Close the gearbox that drives the brush roller of a robot vacuum cleaner, and steady the free ends of its gear pins.

Datum: the roller's axis on the gearbox rim; x outboard, then (y, z), in millimetres.
- The rim wraps circles of radius 11.2 at the roller, 16.7 at (-23.2, 25.5) and 12.9 at the motor, (-32.5, 38.8).
- Gear pins 2 thick stand at (-12.3, 14.7) and (-23.2, 25.5) and end at x 2.2. Each brings up to 25 N when the roller jams.
- The roller gear's collar, 5.6 across, ends at x -0.3 and must be kept from moving outboard. Its journal, 4 across, goes on to x 1.5.
- The motor shaft, 2.3 thick, also ends at x 1.5.
- Two 2.2 screws enter the rim at (7, 13) and (-35, 53.1).

Room outboard ends at x 5, but below z 0 a wall of the chassis stands at x 2.2. Hair and fine dust are everywhere outside; inside there is grease. We build 50,000 a year.

A flat plate is enough, because the case already has the depth. I mould it in nylon PA6, which bears well on steel pins and stands grease. It is 1.7 thick and follows the rim.

The pins end 2.2 above the rim, more than the plate's thickness. Small bosses 5.4 across therefore rise over them to x 3.4, with blind holes of 2.05. The pins are shut in, and dust stays out there. Between the lead-in and the pin's own chamfer about 1.6 of each pin bears, so 25 N gives 25 / (2 × 1.6) = 8 MPa, which nylon carries.

The motor shaft gets a third boss with a hole of 3.0. It only clears the shaft, since the motor has its own bearings.

At the roller the hole is 4.2. The journal enters, but the collar of 5.6 can't, so after 0.3 of movement the plate holds the roller gear in its seat.

This hole is blind too. If it went right through, the 0.1 round the turning journal would let fine dust into the grease. A boss like those over the pins has no room before the chassis wall, so the hole is sunk 1.0 deep into the plate itself, which leaves a skin of 0.7. A journal that ends at x 1.5 would strike that skin and hold the cover 0.5 off the rim. I therefore ask the roller gear's designer to end it at x 0.6. The gear can then still move its 0.3, with 0.1 to spare.

The part in CadQuery (millimetres):

```python
"""Roller gear cover. The program's x, y and z are the brief's y, z and x; the roller's axis stands at (-47, 19) and the rim at z = 87."""

import math
import cadquery as cq

DRAFT = 0.6
SMALL_CLEAR = 2.4
SMALL_BOSS = 4.6
PIN = 2
LEAD_IN = 0.4


def polar(radius, angle, about=(0, 0)):
    return about[0] + radius * math.cos(math.radians(angle)), about[1] + radius * math.sin(math.radians(angle))


def heading(a, b):
    return math.degrees(math.atan2(b[1] - a[1], b[0] - a[0]))


def centres(pinion, wheel):
    return pinion[1] * (pinion[0] + wheel[0]) / 2


ROLLER_PINION, ROLLER_WHEEL, ROLLER_SMALL, IDLER, ROLLER_GEAR = (12, 0.6, 0.3), (42, 0.6, -0.3), (15, 0.6, 0.1), (36, 0.6, -0.1), (28, 0.6, 0.1)
ROLLER_AT = (-47, 19)
CHAMBER_X = (-79, 76.5)
IDLER_AT = polar(centres(IDLER, ROLLER_GEAR), 130, ROLLER_AT)
COMPOUND_AT = polar(centres(ROLLER_SMALL, IDLER), 135, IDLER_AT)
ROLLER_MOTOR_AT = polar(centres(ROLLER_PINION, ROLLER_WHEEL), 125, COMPOUND_AT)
DRIVE_X = (CHAMBER_X[1], 78.5, 87, 88.7)  # gear case: back, floor, rim, cover
DRIVE_PIN_X = (75.2, 89.2)
DRIVE_LOBES = [(-40, 32), polar(14.5, 100, ROLLER_MOTOR_AT)]


def hull(workplane, *circles, grow=0):
    """A band drawn taut round circles (centre, radius), which are listed anticlockwise."""
    circles = [(at, r + grow) for at, r in circles]
    normals = [heading(a, b) - math.degrees(math.acos((ra - rb) / math.dist(a, b))) for (a, ra), (b, rb) in zip(circles, circles[1:] + circles[:1])]
    for k, (at, r) in enumerate(circles):
        sweep = (normals[k] - normals[k - 1]) % 360
        start = polar(r, normals[k - 1], at)
        workplane = workplane.lineTo(*start) if k else workplane.moveTo(*start)
        workplane = workplane.threePointArc(polar(r, normals[k - 1] + sweep / 2, at), polar(r, normals[k], at))
    return workplane.close()


def drive_outline(workplane, grow=0):
    return hull(workplane, (ROLLER_AT, 11.2), (COMPOUND_AT, 16.7), (ROLLER_MOTOR_AT, 12.9), (COMPOUND_AT, 16.7), grow=grow)


rim, top = DRIVE_X[2:]
pin_depth = DRIVE_PIN_X[1] + 0.15 - rim

# the gear pins are shut in between blind holes
pin_bosses = (
    cq.Workplane("XY", origin=(0, 0, top))
    .pushPoints([IDLER_AT, COMPOUND_AT, ROLLER_MOTOR_AT])
    .circle(5.4 / 2)
    .extrude(DRIVE_PIN_X[1] + 1.2 - top, taper=DRAFT)
)

cover = (
    drive_outline(cq.Workplane("XY", origin=(0, 0, rim)), -0.1)
    .extrude(top - rim)
    .pushPoints(DRIVE_LOBES)
    .circle((SMALL_BOSS + 0.6) / 2)
    .extrude(top - rim)
    # blind, to keep dust out; the roller gear's journal is to end 0.6 above the rim
    .pushPoints([ROLLER_AT])
    .circle(4.2 / 2)
    .cutBlind(1)
    .union(pin_bosses)
    .pushPoints([IDLER_AT, COMPOUND_AT])
    .circle((PIN + 0.05) / 2)
    .cutBlind(pin_depth)
)
# The chamfer at the mouths of the pin holes
cover = cover.faces("<Z").edges(cq.selectors.RadiusNthSelector(0)).chamfer(LEAD_IN)
cover = (
    cover.pushPoints([ROLLER_MOTOR_AT])
    .circle(3 / 2)
    .cutBlind(pin_depth)
    .pushPoints(DRIVE_LOBES)
    .circle(SMALL_CLEAR / 2)
    .cutThruAll()
)

result = cover
```
